On each front corner of a driverless truck, a laser scanner stands on a 4 mm bumper deck, and this part shields it from knocks from above and behind without narrowing its view, of which the curved skirt already hides 106 degrees behind it. The scanner is 60 x 60 mm and 86 high, scans about its own middle, and is held from below by two M4 screws, 10 mm ahead of that middle and 18 to each side; its lead leaves to the rear, from the middle of that face and 25 mm above the scanner's underside. The part's rear stands in a skirt opening 78 mm wide that ends 108 mm above the deck, a hand may press down above the scanner's front edge with 150 N, and 400 are needed a year.

The guard may hide only what the skirt hides already, 106 degrees behind the scanner. So the guard is a C of bent sheet: a foot under the scanner, one back wall and a roof, with both sides open.

The back wall is 68 mm wide and its inner face stands 39 mm behind the scan centre. It hides 2 x atan(34/39), or 82 degrees, which lies inside that. The whole is 106 mm high, 2 under the opening's edge, and the roof clears the scanner by 14 mm.

I use 3 mm S235, laser-cut and bent on a 3 mm radius. With 150 N at the roof's edge it sees about 140 MPa beside the lead's hole. The scanner's own screws clamp the foot, so it needs no others. A 14 mm hole in the back wall takes the lead's grommet. Tumbling breaks the edges, but it does not round the roof's two front corners. Left square, these would stand at shin height on the truck's outer corners, where they could cut a passer-by. So the laser cuts both to a 10 mm radius, and the roof still covers the whole scanner. The foot's two front corners, which lie bare on the deck, get the same radius.

The part in CadQuery (millimetres):

```python
"""Scanner guard."""

import cadquery as cq

CLEAR = {3: 3.4, 4: 4.5, 5: 5.5, 6: 6.6, 8: 9, 10: 11, 12: 13.5, 16: 17.5}
BUMPER_TOP = 82
SCANNER_ROOF = 188
GUARD_T = 3
GUARD_CORNER_R = 10  # square corners could cut a passer-by's shin
SCANNER_SCREWS = [(10, -18), (10, 18)]
GUARD_HOLE = 14
GUARD_WAY = (-42, 0, 28)

roof, back = SCANNER_ROOF - BUMPER_TOP, GUARD_WAY[0]
bend = 2 * GUARD_T  # outside radius; the inside radius is GUARD_T

guard = (
    cq.Workplane("XZ", origin=(0, 34, 0))
    .moveTo(34, roof)
    .lineTo(back + bend, roof)
    .tangentArcPoint((back, roof - bend), relative=False)
    .lineTo(back, bend)
    .tangentArcPoint((back + bend, 0), relative=False)
    .lineTo(30, 0)
    .lineTo(30, GUARD_T)
    .lineTo(back + bend, GUARD_T)
    .tangentArcPoint((back + GUARD_T, bend), relative=False)
    .lineTo(back + GUARD_T, roof - bend)
    .tangentArcPoint((back + bend, roof - GUARD_T), relative=False)
    .lineTo(34, roof - GUARD_T)
    .close()
    .extrude(68)
)

# front corners of roof and foot
guard = guard.edges("|Z").filter(lambda e: e.Center().x > 0).fillet(GUARD_CORNER_R)

screw_holes = cq.Workplane("XY").pushPoints(SCANNER_SCREWS).circle(CLEAR[4] / 2).extrude(GUARD_T)
way_hole = cq.Workplane("YZ", origin=GUARD_WAY).circle(GUARD_HOLE / 2).extrude(GUARD_T)

result = guard.cut(screw_holes).cut(way_hole)
```
